A robot column must bolt to a sheet-steel deck and come off again for transport. This part gives the bolts their hold. Datum: the column's axis on the deck, y lengthwise.

- Deck: 5 mm mild steel, 310 mm wide, with a 130 mm cable opening in the middle that must stay open to at least 110 mm. It can't be reached from below.
- The column's flange, 12 mm thick, takes six M12 × 25 bolts from above at x ±107, y −135, 0 and 135. The deck has 16 mm holes under them.
- Free deck: x −129 to 129, y −170 to 165.
- Tilting moment at the deck: 2.5 kN·m in any direction, when the shoulder's brake stops the moving arm. The brake slips at 1090 N·m; with the arm upright and its load about 1.2 m from the shoulder, that also means a sideways push of 910 N, 1.5 m above the deck.
- Yearly need: 400.

With no access below, the threads must be in the part itself. The deck alone would give an M12 bolt under three turns, so I weld on a 12 mm plate of S235, which gives nearly seven. The bolt's last millimetre runs into the deck's 16 mm hole.

The moment is mild for M12 bolts: 2500 / 0.214 / 3 = 3890 N for each bolt when it tilts sideways, 2500 / 0.27 / 2 = 4630 N lengthwise, and about 6 kN for the worst bolt on a diagonal. Thread depth therefore sets the thickness.

The plate is 250 × 320 mm. That leaves 18 mm from the outer bolts to the long edges and 4 mm of free deck on each side, just enough for a small fillet weld. One end comes within 5 mm of the next part on the deck, so this plate is welded first. The 120 mm centre hole lies inside the deck's opening. The outline and holes are laser cut, and the threads are tapped before welding.

The part in CadQuery (millimetres):

```python
"""Column seat."""

import cadquery as cq

CLEAR = {2: 2.4, 2.5: 2.9, 3: 3.4, 4: 4.5, 5: 5.5, 6: 6.6, 8: 9, 10: 11, 12: 13.5}
PLATE_T, SEAT, SEAT_BOLTS = 12, (250, 320), [(x, y) for x in (-107, 107) for y in (-135, 0, 135)]

tapped = True

plate = (
    cq.Workplane("XY")
    .box(*SEAT, PLATE_T, centered=(True, True, False))
    .edges("|Z")
    .fillet(12)
    .faces(">Z")
    .workplane(origin=(0, 0, PLATE_T))
    .hole(2 * 60)
    .faces(">Z")
    .workplane(origin=(0, 0, PLATE_T))
    .pushPoints(SEAT_BOLTS)
    .hole(12 if tapped else CLEAR[12])
)

result = plate
```
